- Job: one of four upright plates that carry a tyre-handling attachment on a wheel loader's two lift pins. A pair straddles each boom.
- Datum: the rear face of the attachment's frame plate, at mid-height between its two beams.
- Pin axis: 253.6 mm behind the face and 300 mm below mid-height. The pin runs in a boss of 150 mm outside diameter that passes through the lug.
- Frame beams lie above and below, with their inner faces 475 mm from mid-height. They reach back at least 65 mm at the top and 190 mm at the bottom.
- The pin's locking flag takes an M20 bolt, 125 mm ahead of the pin at the same height. The bolt screws into a round keeper block, 56 mm in diameter and 15.88 mm thick, and on into the lug. The block is welded to the lug's side that faces away from the boom, level with the end of the boss.
- Load per lug: 112 kN toward the frame and 28 kN vertical.
- Outdoors, in mud.
- 160 a year.

The load runs almost straight from pin to frame, so the lug is a flat plate standing on edge: 25.4 mm S355, laser cut and welded in. It is 950 mm tall and fills the space between the beams, so that it is welded to the frame plate and to both beams.

The eye has a radius of 135 mm around a hole of 150.4 mm, which gives the boss 0.4 mm of play for fitting up. That leaves 59.8 mm of plate all round. The resultant of 115 kN bears on 150 × 25.4 mm, which is 30 MPa.

Above the eye little load remains, so the plate narrows to 60 mm through a 200 mm radius. It ends at least 5 mm short of the upper beam's edge and at least 10 mm short of the lower one's, which leaves a ledge for the weld. The M20 hole is drilled and tapped through keeper block and lug together after welding, so that it lines up with the finished boss.

The part in CadQuery (millimetres):

```python
"""Lift lug, drawn lying flat: x runs backward from the frame plate's rear face, y up from mid-height, and z = 0 is the middle of its thickness."""

import math
import cadquery as cq

T25 = 25.4
FIT_UP = 0.4  # play of a boss, tab or spigot in the cut hole that it is welded into
SLEW_HEIGHT = 100
FRAME_SEAT, BODY_SEAT = 26, 45  # seats of the slewing ring, ahead of the frame plate; FRAME_Y, FRAME_BACK and CARRIER_PIN_Y all count from the front of this stack
FRAME_Y = BODY_SEAT + SLEW_HEIGHT + FRAME_SEAT
FRAME_BACK = FRAME_Y + T25
BEAM_Z = 475
UPPER_BEAM_END = 65
LOWER_BEAM_END = 190
CARRIER_PIN_Y = 450
CARRIER_PIN_Z = 300
CARRIER_EYE = 135
CARRIER_BOSS_D = 150
KEEPER_REACH = 125
KEEPER_THREAD = 20


def turned(point, degrees):
    """A point in the plane, turned about the origin."""
    c, s = math.cos(math.radians(degrees)), math.sin(math.radians(degrees))
    return point[0] * c - point[1] * s, point[0] * s + point[1] * c


LUG_EYE = (CARRIER_PIN_Y - FRAME_BACK, -CARRIER_PIN_Z)
CARRIER_LUG_HOLES = [(LUG_EYE[0] - KEEPER_REACH, LUG_EYE[1])]


def tangent(point, centre, radius, side):
    """Where the line from a point touches a circle; side 1 keeps the circle on its right."""
    away = (point[0] - centre[0], point[1] - centre[1])
    far = math.hypot(*away)
    x, y = turned((away[0] * radius / far, away[1] * radius / far), -side * math.degrees(math.acos(radius / far)))
    return centre[0] + x, centre[1] + y


def carrier_lug(rise, bend, top):
    last = (LOWER_BEAM_END - 10, -BEAM_Z)
    return (
        cq.Workplane("XY")
        .moveTo(0, -BEAM_Z)
        .lineTo(0, BEAM_Z)
        .lineTo(*top)
        .lineTo(*rise)
        .lineTo(*tangent(rise, LUG_EYE, CARRIER_EYE, 1))
        .tangentArcPoint(tangent(last, LUG_EYE, CARRIER_EYE, -1), relative=False)
        .lineTo(*last)
        .close()
        .extrude(T25 / 2, both=True)
        .edges("|Z")
        .edges(cq.selectors.NearestToPointSelector((rise[0], rise[1], 0)))
        .fillet(bend)
        .cut(cq.Workplane("XY").pushPoints([LUG_EYE]).circle((CARRIER_BOSS_D + FIT_UP) / 2).extrude(T25, both=True))
        .cut(cq.Workplane("XY").pushPoints(CARRIER_LUG_HOLES).circle(KEEPER_THREAD / 2).extrude(T25, both=True))
    )


result = carrier_lug((150, 60), 200, (UPPER_BEAM_END - 5, BEAM_Z))
```
